A robot's anti-tip bar has two flat arms, 8 mm thick, with a hinge post between them at one place and the eye of a gas spring at another. We want one pin that serves both joints.

Post and eye are each 20 mm wide, with bores of 10 and 10.05 mm. The arms lie on either side and have 6.6 mm holes on the same axis. The arms must stay parallel and firmly joined, while post and eye turn freely between them, by up to about 50°.

The spring pushes with 500 N. The joints hang low behind the hull, in water, salt and mud, and must come apart with a hexagon key. Two per robot, 200 a year.

The pin has two jobs: a bearing for the joint, and a distance piece for the arms. I make it 20.4 mm long and clamp the arms against its ends. They are then rigidly joined, and the 20 mm post or eye keeps 0.2 mm of room on each side.

The outside is 9.94 mm, which runs freely in both bores. With 500 N on 10 × 20 mm the pressure is only 2.5 MPa, so the post needs no bush.

The arms' 6.6 mm holes suit M6 screws, so the pin has an M6 bore right through. A screw from each side enters by 8 mm, and the two don't meet. The wall outside the thread is about 2 mm.

Salt and mud would attack a coating at the rubbing surface, so the pin is bare stainless, turned from bar with 0.3 mm chamfers. The steel is 316. 303 would be quicker to turn, but the sulphur that helps the turning makes it pit in salt water, and a pitted pin can seize in bores with only 0.06 to 0.11 mm of play. At 200 a year the slower turning matters little. Threads in 316 gall more easily on stainless screws, so the screws go in wet with medium thread-locker, which also keeps them from working loose.

The part in OpenSCAD (millimetres):

```openscad
// Tail pin, turned from stainless 316 bar and left bare.

$fn = 96;

TAIL_POST_W = 20;
TAIL_PIN_D = 10;
TAIL_ARM_Y = TAIL_POST_W / 2 + 0.2;

bore = 6;
outside = TAIL_PIN_D - 0.06;
length = 2 * TAIL_ARM_Y;
chamfer = 0.3;


// Half section (radius, z) of a tube with all four corners chamfered.
module tube_section(r_in, r_out, h, c) {
    polygon([
        [r_in + c, 0],
        [r_out - c, 0],
        [r_out, c],
        [r_out, h - c],
        [r_out - c, h],
        [r_in + c, h],
        [r_in, h - c],
        [r_in, c]
    ]);
}


rotate_extrude()
    tube_section(bore / 2, outside / 2, length, chamfer);
```
